We need a lid for the right side of a robot's shoulder, 400 a year. It keeps dust and fingers off a cable loop. The rating asked is IP40, which covers solids from 1 mm up and doesn't rate dust.

Datum: the shoulder axis; x forward, y up, z outward from the middle plane. The casting's flat rim lies at z = 63. Its outline is the taut line round these circles (x, y, radius; minus means hollow): (0, 0, 53.85), (−101, −54, −31.65), (−57, −96, 23.35), (−61, −132, 19.35), (50, −134, 17.35), (52, −112, 15.35), (77, −73, −25.15).

M4 threads, 9.5 deep, stand in the rim at (49, 2), (0, 49), (−47, 14), (−65, −67), (−76, −126), (−17, −146), (62, −126), (47, −72). A 1 mm soft gasket lies between, to be squeezed to 0.8.

The cables and their clip reach z = 73.4. Nothing may pass z = 95. Customers screw a name plate to the outside with two M3 screws at (±13, −49).

A large, light shell with eight screw points and 400 a year justifies a mould. I choose injection-moulded ABS, painted, with 2.4 mm walls and 3° of draft on the sides.

The face is crowned both ways, 450 mm radius across and 1,400 mm along, which stiffens it. Its top is at z = 83, with a 7 mm rounded edge. That leaves the cables several millimetres and stays 12 mm inside the limit.

Plastic clamped on a soft gasket would bend and creep. So under each screw a 7 mm foot stands 0.8 mm below the rim and rests on the casting. It sets the gasket's squeeze, and the screw clamps solid plastic 4 mm thick. The screw pockets are open along the mould's draw, so they need no slides.

The name plate gets two M3 inserts in 8 mm bosses. The lower one ends at z = 76.2, 2.8 mm above the cable clip.

The part in FreeCAD (millimetres):

```python
"""Right shoulder cover."""

import math
import FreeCAD as App
import Part
from FreeCAD import Vector

DRAFT = 1.5
LEAN = math.tan(math.radians(DRAFT))
CLEAR = {3: 3.4, 4: 4.5, 5: 5.5, 6: 6.6}
HEAD = {3: (5.5, 2.5), 4: (7, 3), 5: (8.5, 4), 6: (10, 5)}  # ISO 4762: head diameter, key
GASKET_GAP = 0.8  # squeezed as far as the covers' feet allow
COVER_WALL, COVER_SEAT, COVER_DRAFT = 2.4, 3.2, 3
INSERT_D = 4
INSERT_LENGTH = 4
SHOULDER_RIM = 63
SHOULDER_CROWN = (83, -4, -75, 450, 1400)  # top, its x and y, radius across, radius along
SHOULDER_EDGE = 7
SHOULDER_SCREWS = [(49, 2), (0, 49), (-47, 14), (-65, -67), (-76, -126), (-17, -146), (62, -126), (47, -72)]
SHOULDER_INSERTS = [(-13, -49), (13, -49)]
SHOULDER_OUTLINE = [(0, 0, 55.5), (-101, -54, -30), (-57, -96, 25), (-61, -132, 21), (50, -134, 19), (52, -112, 17), (77, -73, -23.5)]


def outline(rounds, inset=0.0, z=0.0):
    """The taut line round these rounds: arcs, and the tangents between them."""
    rounds = [(Vector(x, y, z), r - inset) for x, y, r in rounds]
    pairs, normals, edges = list(zip(rounds, rounds[1:] + rounds[:1])), [], []
    for (a, ra), (b, rb) in pairs:
        way, s = (b - a).normalize(), (ra - rb) / (b - a).Length
        normals.append(way * s + Vector(way.y, -way.x, 0) * math.sqrt(1 - s * s))
    for k, ((a, ra), (b, rb)) in enumerate(pairs):
        before, after = normals[k - 1], normals[k]
        start = math.atan2(before.y, before.x)
        turn = (math.atan2(after.y, after.x) - start) % (2 * math.pi)
        if ra < 0:  # a hollow round is followed clockwise
            turn -= 2 * math.pi
        middle = Vector(math.cos(start + turn / 2), math.sin(start + turn / 2), 0)
        edges.append(Part.Arc(a + before * ra, a + middle * ra, a + after * ra).toShape())
        edges.append(Part.LineSegment(a + after * ra, b + after * rb).toShape())
    return Part.Wire(edges)


def prism(rounds, z0, z1, inset=0.0, taper=0.0):
    """The outline drawn from z0 to z1, narrowing by this many degrees."""
    narrowing = abs(z1 - z0) * math.tan(math.radians(taper))
    return Part.makeLoft([outline(rounds, inset, z0), outline(rounds, inset + narrowing, z1)], True, True)


def rod(d, z0, z1, at=(0, 0), taper=0.0):
    start, way, height = Vector(*at, z0), Vector(0, 0, z1 - z0), abs(z1 - z0)
    if taper:
        return Part.makeCone(d / 2, d / 2 - height * math.tan(math.radians(taper)), height, start, way)
    return Part.makeCylinder(d / 2, height, start, way)


def crown_height(shape, point):
    top, x, y, radius_across, radius_along = shape
    return top - radius_across + math.sqrt(radius_across ** 2 - (point[0] - x) ** 2) - (point[1] - y) ** 2 / (2 * radius_along)


def crown(shape, inset=0.0):
    """All that lies under a face that is curved both ways."""
    sections = []
    for y in (shape[2] - 150, shape[2], shape[2] + 150):
        a, b, c = (Vector(x, y, crown_height(shape, (x, y)) - inset) for x in (shape[1] - 100, shape[1], shape[1] + 100))
        sides = Part.makePolygon([c, Vector(c.x, y, 0), Vector(a.x, y, 0), a])
        sections.append(Part.Wire([Part.Arc(a, b, c).toShape()] + sides.Edges))
    return Part.makeLoft(sections, True, False, False, 8)


def crowned(rounds, rim, top, edge, inset=0.0):
    base = rim + GASKET_GAP - bool(inset)
    solid = prism(rounds, base, base + 26, rim * LEAN + inset, COVER_DRAFT).common(crown(top, inset)).Solids[0]
    top_face = max(solid.Faces, key=lambda f: f.CenterOfMass.z)
    return solid.makeFillet(edge - inset, top_face.Edges)


def dressed(outside, room, rim, top, screws, m, inserts):
    """Adds the screw pockets with the feet that their screws clamp, and the insert bosses."""
    base, pocket = rim + GASKET_GAP, HEAD[m][0] / 2 + 0.5
    edge = min(outside.Faces, key=lambda f: f.CenterOfMass.z).OuterWire
    ends = []
    for p in screws:
        screw = Vector(*p, base)
        nearest = edge.distToShape(Part.Vertex(screw))[1][0][0]
        ends.append(screw + (nearest - screw).normalize() * 14)

    def notches(radius, z):
        grown = radius + (top + 1 - z) * math.tan(math.radians(2))
        return [prism([(*p, grown), (end.x, end.y, grown)], top + 1, z, taper=2) for p, end in zip(screws, ends)]

    cavity = outside.cut(notches(pocket, base + COVER_SEAT))
    cavity = cavity.cut([rod(INSERT_D, top + 1, z - INSERT_LENGTH - 0.3, (x, y)) for x, y, z in inserts])

    core = room.cut(notches(pocket + 1.8, base - 2))
    core = core.cut([rod(8, top, z - INSERT_LENGTH - 1.9, (x, y), 2) for x, y, z in inserts])

    feet = [rod(HEAD[m][0], base, rim, p, COVER_DRAFT) for p in screws]
    holes = [rod(CLEAR[m], base - 1, base + COVER_SEAT, p) for p in screws]
    return cavity.fuse(feet).cut([core] + holes).removeSplitter()


INSERT_SUNK = 0.3
SHOULDER_BOSSES = [(*p, crown_height(SHOULDER_CROWN, p) - INSERT_SUNK) for p in SHOULDER_INSERTS]

shape = (SHOULDER_OUTLINE, SHOULDER_RIM, SHOULDER_CROWN, SHOULDER_EDGE)
result = dressed(crowned(*shape), crowned(*shape, COVER_WALL), SHOULDER_RIM, SHOULDER_CROWN[0], SHOULDER_SCREWS, 4, SHOULDER_BOSSES)
Part.show(result)
```
